At a robot's elbow the forearm leaves square to the joint's axis. One piece has to turn that corner and carry the wiring through. The datum is the point where the joint's axis crosses the piece's end face; depths run away from the joint.

- Joint: a 95.98 mm spigot enters 12.3 mm deep. It has 16 radial M4 threads, evenly spaced at depth 6.3, for 12 mm sunk screws, and a 4 mm clocking pin at depth 4, on the forearm's side, midway between two threads
- A rubber band, 109 mm outside, sits on a seat 106 mm across and 11 mm long over those screws
- The joint's housing turns 1.2 mm above the end face; keep below that face
- Forearm tube: 82 mm outside, with a 74.5 mm seat 31 mm deep; its axis lies at depth 54 and its end 125 mm from the joint's axis
- Peak 200 N m about the joint's axis, 430 N m bending the tube sideways, 70 N m twisting it
- Three 2.1 mm leads pass, with plugs up to 8 mm wide
- 600 a year, used indoors

The section must go from a 109 mm circle to an 82 mm circle while it turns 90°, and stay hollow. That is a cored casting in A356, with only the two ends machined.

As cast, the walls are 9.5 mm at the collar, where stock is bored away, 5 mm round the bend, thinning to about 3.8 mm in its inside corner, and 8 mm where the tube starts. The collar is bored to 96 mm, leaving 5 mm for the countersinks, so a 12 mm screw has 7 mm in the joint's spigot. A notch 4.2 mm wide and open at the end takes the pin.

At the other end a spigot of 74.3 mm, 30 mm long, is bonded into the tube with 0.1 mm of glue all round. Under 430 N m the glue's shear is 430,000 / (π × 37.15² × 30) = 3.3 MPa. Its 65.8 mm bore leaves a wall of 4.25 mm, stressed to about 28 MPa, and ample room for leads and plugs.

The model, in FreeCAD:

```python
"""Forearm bend."""

import math
import FreeCAD as App
import Part
from FreeCAD import Vector

FOREARM_DROP = 54  # end of the bend's collar to the forearm's axis
BAND = 1.5  # thickness of a seam band
NOTCH_PLAY = 0.2
BOND = 0.1  # play on the diameter of a glued seat; the tube's spigot has twice this
LEAD = 0.5  # lead-in chamfer
EDGE = 0.3  # broken edge
SUNK_HEAD = 2.24  # ISO 10642, times the thread

branch = 109
collar = branch - 2 * BAND
collar_length = 11
spigot, spigot_length = 96, 12.5
screw_d, screw_clear, screw_count, screw_circle = 4, 4.5, 16, 6.3
seam_pin = 4

TUBE = 82
TUBE_START = 125
TUBE_SEAT, TUBE_LAP, TUBE_PASSAGE = 74.5, 30, 66  # the bonded spigots
BEND_ROWS = (  # inside point, outside point (x, depth), half width, wall
    ((54.5, 11), (-54.5, 11), 54.5, 9.5), ((55.3, 11.8), (-52, 36), 53, 7.5), ((57.3, 12.4), (-38, 64), 50.5, 6), ((61.5, 12.8), (-12, 85), 48, 5),
    ((69, 13), (22, 94), 45.5, 5), ((82, 13), (60, 95.5), 43, 5), ((101, 13), (95, 95.2), 41.5, 6), ((114, 13), (112, 95), 41.2, 7),
    ((TUBE_START, 13), (TUBE_START, 95), TUBE / 2, 8))

X, Y, Z = Vector(1, 0, 0), Vector(0, 1, 0), Vector(0, 0, 1)


def half_section(points):
    corners = [Vector(d / 2, 0, z) for d, z in points]
    return Part.Face(Part.makePolygon(corners + corners[:1]))


def revolved(points):
    return half_section(points).revolve(Vector(0, 0, 0), Z, 360)


def spaced(count, start=0):
    return [start + 360 * k / count for k in range(count)]


def seam_mouths(diameter):
    """Mouths of the radial coupling screws."""
    mouth = App.Placement(Vector(diameter / 2, 0, -screw_circle), App.Rotation(Y, 90))
    return [App.Placement(Vector(0, 0, 0), App.Rotation(Z, a)) * mouth for a in spaced(screw_count, 180 / screw_count)]


def seam_notch():
    """Width and depth of the open notch in a collar that the pin slides into."""
    return seam_pin + NOTCH_PLAY, 1.5 * seam_pin + 0.5


def collar_holes():
    """The sunk screws locate a seam and clamp the collar onto the spigot, where friction carries the load. Collar and spigot are drilled from one master jig."""
    wall = (collar - spigot) / 2
    top = SUNK_HEAD * screw_d
    tool = revolved([(0, 1), (top + 0.2, 1), (top + 0.2, 0.1), (screw_clear, (screw_clear - top) / 2),
                     (screw_clear, -wall - 0.4), (0, -wall - 0.4)])
    return [tool.transformed(mouth.toMatrix()) for mouth in seam_mouths(collar)]


def collar_cuts():
    """What is machined off a cast collar: the band's seat, the bore for the spigot and the notch for its pin."""
    seat = [(collar - 2 * EDGE, 0), (collar, -EDGE), (collar, -collar_length), (branch + 8, -collar_length), (branch + 8, 0)]
    bore = [(0, 0), (spigot + 2 * LEAD, 0), (spigot, -LEAD), (spigot, -spigot_length), (0, -spigot_length)]
    width, depth = seam_notch()
    notch = Part.makeBox(branch / 2, width, depth, Vector(0, -width / 2, -depth))
    return [revolved(seat), revolved(bore), notch]


BEND_END = App.Placement(Vector(TUBE_START, 0, -FOREARM_DROP), App.Rotation(Y, 90))


def bend_body(hollow=False):
    """The forearm's bend, lofted from the elbow's collar round to the tube; hollow gives its core."""
    sections = []
    for (x0, z0), (x1, z1), half, wall in BEND_ROWS:
        inside, outside = Vector(x0, 0, -z0), Vector(x1, 0, -z1)
        less = wall if hollow else 0
        center = (inside + outside) * 0.5
        height, width = (inside - outside).Length / 2 - less, half - less
        across = (inside - outside).normalize()
        # the major axis comes first
        if width > height:
            ellipse = Part.Ellipse(center + Y * width, center - across * height, center)
        else:
            ellipse = Part.Ellipse(center + across * height, center + Y * width, center)
        sections.append(Part.Wire(ellipse.toShape()))
    return Part.makeLoft(sections, True, False, False, 8)


def make_forearm_bend():
    bend = bend_body()
    bend = bend.fuse(Part.makeCylinder(branch / 2 - 0.3, collar_length, Vector(0, 0, -collar_length)))
    seat = TUBE_SEAT - 2 * BOND
    tube_spigot = revolved([(0, 0), (seat, 0), (seat, TUBE_LAP - LEAD), (seat - 2 * LEAD, TUBE_LAP), (0, TUBE_LAP)])
    bend = bend.fuse(tube_spigot.transformed(BEND_END.toMatrix()))
    bend = bend.cut(bend_body(hollow=True))
    bend = bend.cut(Part.makeCylinder(TUBE_PASSAGE / 2 - 0.1, TUBE_LAP, BEND_END.Base, X))
    for tool in collar_cuts():
        bend = bend.cut(tool)
    bend = bend.cut(collar_holes())
    return bend.removeSplitter()


result = make_forearm_bend()
Part.show(result)
```
